When a window vacuum's water tank is unlatched, something has to nudge it at least 2 mm out of its bay so that fingers can take it. Design that pusher.

Datum: x = 0 is where the back of the seated tank meets the pusher, in mm; the tank lies at negative x. The bay's wall is 2 thick and leans 2.2° to the rear toward its top. On the axis its outer face is at x = 0.15 and its inner face at x = 2.15; 5 mm above the axis the inner face is at about x = 2.4. The wall has an opening 20.4 wide (y) and 7.4 high (z), centred on the axis. Behind it is a guide box about 10.4 high, whose rear wall is at x = 12.8.

Two compression springs push from that wall, at y = ±6. They are 4 across, of 0.5 wire, and 11.5 long when the tank is in. Together they give about 7 N. The pusher must not fall out when the tank is off, and must slide without grease in a damp place. Yearly need: 100,000.

Acetal slides dry against the housing and does not mind damp, so the pusher is a small acetal moulding.

Its block is 20 x 7 mm, which leaves 0.2 mm of play all round in the opening, and its face lies nearly flush with the bay when the tank is in. A flange 1.5 mm larger all round sits at the back. It starts 4.6 mm behind the face, so the pusher can travel 4.6 - 2.4 = 2.2 mm before the flange's upper edge meets the leaning wall. That covers the 2 mm asked for, with 0.2 mm to spare, and keeps the pusher in.

The block is hollow from behind with 1.3 mm walls. Two pegs, 2.7 mm across, stand in the hollow and centre the springs, which have a 3 mm bore. Seating the springs deep inside leaves room for their 11.5 mm length in a shallow box.

The model, in CadQuery:

```python
"""Tank ejector."""

import math
import cadquery as cq

DRAFT = 0.6
EJECTOR_W = 20
EJECTOR_H = 7
EJECTOR_L = 6


def ejector_body(wall=0.0, end=0.0):
    """A rounded block, inset by wall, that narrows from the open face toward its end."""
    narrowing = (EJECTOR_L - end) * math.tan(math.radians(DRAFT))
    sections = [
        cq.Sketch()
        .rect(EJECTOR_W - 2 * inset, EJECTOR_H - 2 * inset)
        .vertices()
        .fillet(max(1 - inset, 0.25))
        .moved(cq.Location(cq.Vector(0, 0, x)))
        for x, inset in ((EJECTOR_L, wall), (end, wall + narrowing))
    ]
    return cq.Workplane("YZ").placeSketch(*sections).loft(ruled=True)


# the springs sit on these
pegs = (
    cq.Workplane("YZ", origin=(1, 0, 0))
    .pushPoints([(-6, 0), (6, 0)])
    .circle(1.35)
    .extrude(EJECTOR_L - 1, taper=DRAFT)
)

result = (
    ejector_body()
    .union(ejector_body(-1.5, EJECTOR_L - 1.4))
    .cut(ejector_body(1.3, 1.3))
    .union(pegs)
)
```
